- Carries chips and air from a suction hood's carrier to a hose, under a milling spindle. It moves with the hood.
- Datum: the centre of the carrier's 25 mm outlet, which opens downward in a flat face 34 mm long. Two M4 threads lie 20 mm to either side.
- The hose's spigot, 50 mm outside and 17 mm long, points down 342 mm in front of the datum.
- The spindle's underside is 7 mm above the flat face, and a cover's floor is 48 mm below it. The floor is slid in from the front under the fitted spigot, and has a slot 72 mm wide for the hose.
- Load: the hose drags with about 30 N.
- Steel and aluminium chips, oil mist.
- 40 a year.

The height is tight: the spigot takes 17 of the 48 mm, so about 30 mm is left for the duct. A stock tube of 60 x 30 x 2 mm in S235 fits. It is sawn to 394 mm and drilled; separate plates close its ends.

The width follows from the spigot. With 4 mm corner radii, the tube has a flat of 52 mm underneath, on which a 50 mm spigot can be welded all round. The hole above it is 40 mm.

At the other end, a 25 mm hole in the top meets the outlet. On each side of it an 8.1 mm hole goes through both walls, for a sleeve that keeps the screw from crushing the tube. That leaves 3.4 mm of metal between the holes.

The hose's pull gives 30 x 0.342 = 10 N m, which stresses the tube to less than 10 MPa. Steel also stands up to the chips better than a plastic duct would.

CAD program (CadQuery, mm):

```python
"""Suction duct. The brief's datum lies at (0, -370, -78); y runs backward and z up."""

import cadquery as cq

NOSE_Y = -275
YOKE_Y = (NOSE_Y - 112, NOSE_Y - 78)
DUCT_W, DUCT_H, DUCT_WALL = 60, 30, 2
DUCT_Z, CUFF_Y = -93, -712
DUCT_SCREW_X = (-20, 20)
SLEEVE_D = 8


def mid(pair):
    return (pair[0] + pair[1]) / 2


def rounded_bar(w, h, r):
    return (
        cq.Workplane("XZ", origin=(0, YOKE_Y[1], DUCT_Z))
        .rect(w, h)
        .extrude(YOKE_Y[1] - CUFF_Y + 35)
        .edges("|Y")
        .fillet(r)
    )


duct = rounded_bar(DUCT_W, DUCT_H, 2 * DUCT_WALL).cut(
    rounded_bar(DUCT_W - 2 * DUCT_WALL, DUCT_H - 2 * DUCT_WALL, DUCT_WALL)
)

top_bore = (
    cq.Workplane("XY", origin=(0, mid(YOKE_Y), DUCT_Z))
    .circle(25 / 2)
    .extrude(DUCT_H)
)
bottom_bore = (
    cq.Workplane("XY", origin=(0, CUFF_Y, DUCT_Z))
    .circle(40 / 2)
    .extrude(-DUCT_H)
)
screw_bores = (
    cq.Workplane("XY", origin=(0, mid(YOKE_Y), DUCT_Z - DUCT_H / 2))
    .pushPoints([(x, 0) for x in DUCT_SCREW_X])
    .circle((SLEEVE_D + 0.1) / 2)
    .extrude(DUCT_H)
)

result = duct.cut(top_bore).cut(bottom_bore).cut(screw_bores)
```
